- An air bearing pad that guides a measuring machine's upright ceramic ram. Two work side by side on one face to stop the ram from turning.
- The ram's face is flat over 60 mm; the pads' axes are 32 mm apart on it.
- A fixed wall stands 21 mm from that face.
- Each pad tilts on a 10 mm ball whose centre is 15 mm from the ram, and must stay on the ball while the ram is out.
- A 3 mm pin, pressed into the wall 17 mm below the ball's axis, ends 13 mm from the ram and may keep the pad upright.
- Load 320 N on a 6 µm film, with clean air at 5 bar. The 4 mm hose comes from above, with an M5 fitting.
- 600 a year.

Two pads must share 60 mm of flat, so each is 28 mm wide, with 4 mm between them. Length makes up the area: the pad is turned to 56 mm diameter and then milled to width, which leaves 1,500 mm². At 5 bar, 320 N is 43% of pressure times area.

Air enters at the top through an M5 port and passes a 0.2 mm jewel in the middle. It spreads through a groove loop 40 × 16 mm, cut 0.1 mm deep; a deeper groove would store air and make the pad hammer.

The back has a drilled cone for the ball and a groove for an O-ring that snaps behind it. A 4 mm blind hole takes the 3 mm pin loosely, so the pad can tilt but not swing. At 19 mm thick it clears the wall by 2 mm. The 6061 is anodised, and the face lapped last.

CAD program (CadQuery, mm):

```python
"""Narrow pad. Two lie side by side on one face of the ram; a pin that stands loose in its back keeps it upright."""

import math
import cadquery as cq

PAD_T, PAD_RIM, PAD_PORT, PAD_SPOT = 19, 13, 6, 1
JEWEL_D = 2
JEWEL_SEAT = 2.05
GROOVE_DEPTH = 0.1
PAD_D = {"Carrying pad": 90, "Large pad": 80, "Pad": 60, "Small pad": 50, "Narrow pad": 56}
NARROW_W = 28
NARROW_BACK = 22
NARROW_LOOP = (40, 16)
PIN_AT = -17
PIN_D = 3
PIN_L = 16
PIN_PLAY = 1
BALL_R = 5
BALL_Z = 15
RING_GROOVE = 12.1
RING_SPAN = (15.8, 17.65)
DRILL_POINT = 1 / math.tan(math.radians(59))


def turned(points):
    """A profile in (radius, z), revolved about z."""
    return cq.Workplane("XZ").polyline(points).close().revolve(360, (0, 0), (0, 1))


def disc(d, span):
    return cq.Workplane("XY", origin=(0, 0, span[0])).circle(d / 2).extrude(span[1] - span[0])


def drill(d, depth):
    """A blind hole up from the origin that ends in the drill's point."""
    return turned([(0, 0), (d / 2, 0), (d / 2, depth), (0, depth + DRILL_POINT * d / 2)])


def drilled_down(point, d, depth):
    return drill(d, depth).rotate((0, 0, 0), (1, 0, 0), 180).translate(point)


SOCKET_D = 2 * BALL_R + 0.2
SOCKET_Z = BALL_Z - BALL_R / math.sin(math.radians(59)) + DRILL_POINT * SOCKET_D / 2  # the stud's ball sits in the drill's cone


def pad_body(d, back):
    """The face lies on z = 0, and is lapped after anodising. Air comes in at +x, passes the jewel, and spreads by the grooves.
    The coat leaves them 0.08 to 0.1 deep; deeper ones store so much air that the pad hammers.
    On a film of 5 to 7 microns at 5 bar the pads of 90, 80, 60 and 50 carry 1390, 1100, 620 and 430 N, and a narrow one 320 N."""
    r = d / 2
    port = (r - PAD_SPOT, 0, PAD_PORT)
    inlet = cq.Workplane("YZ", origin=port)
    return (
        turned([(0, 0), (r - 0.5, 0), (r, 0.5), (r, PAD_RIM), (back, PAD_T), (0, PAD_T)])
        .cut(inlet.circle(10 / 2).extrude(2 * PAD_SPOT))
        .cut(inlet.circle(5 / 2).extrude(-6))
        .cut(drill(4.2, r + JEWEL_D - PAD_SPOT).rotate((0, 0, 0), (0, 1, 0), -90).translate(port))
        .cut(disc(JEWEL_SEAT, (0, PAD_PORT)))
        .cut(drilled_down((0, 0, PAD_T), SOCKET_D, PAD_T - SOCKET_Z))
        .cut(disc(RING_GROOVE, RING_SPAN))
    )


def groove_section(plane, origin=(0, 0, 0)):
    return (
        cq.Workplane(plane, origin=origin)
        .polyline([(-2 * GROOVE_DEPTH, -GROOVE_DEPTH), (2 * GROOVE_DEPTH, -GROOVE_DEPTH), (0, GROOVE_DEPTH)])
        .close()
    )


d, (long, wide) = PAD_D["Narrow pad"], NARROW_LOOP
straight = long - wide

pad = pad_body(d, NARROW_BACK).intersect(
    cq.Workplane("XY").box(d, NARROW_W, PAD_T, centered=(True, True, False))
)

# the loop: a straight and a half turn, twice
start = (straight / 2, -wide / 2, 0)
side = groove_section("YZ", start).extrude(-straight)
bend = groove_section("YZ", start).revolve(180, (wide / 2, 0), (wide / 2, 1))
for angle in (0, 180):
    pad = pad.cut(side.rotate((0, 0, 0), (0, 0, 1), angle))
    pad = pad.cut(bend.rotate((0, 0, 0), (0, 0, 1), angle))

# the spokes
pad = pad.cut(groove_section("XZ").extrude(wide / 2, both=True))

pad = pad.cut(drilled_down((PIN_AT, 0, PAD_T), PIN_D + PIN_PLAY, PIN_L / 2))

result = pad
```
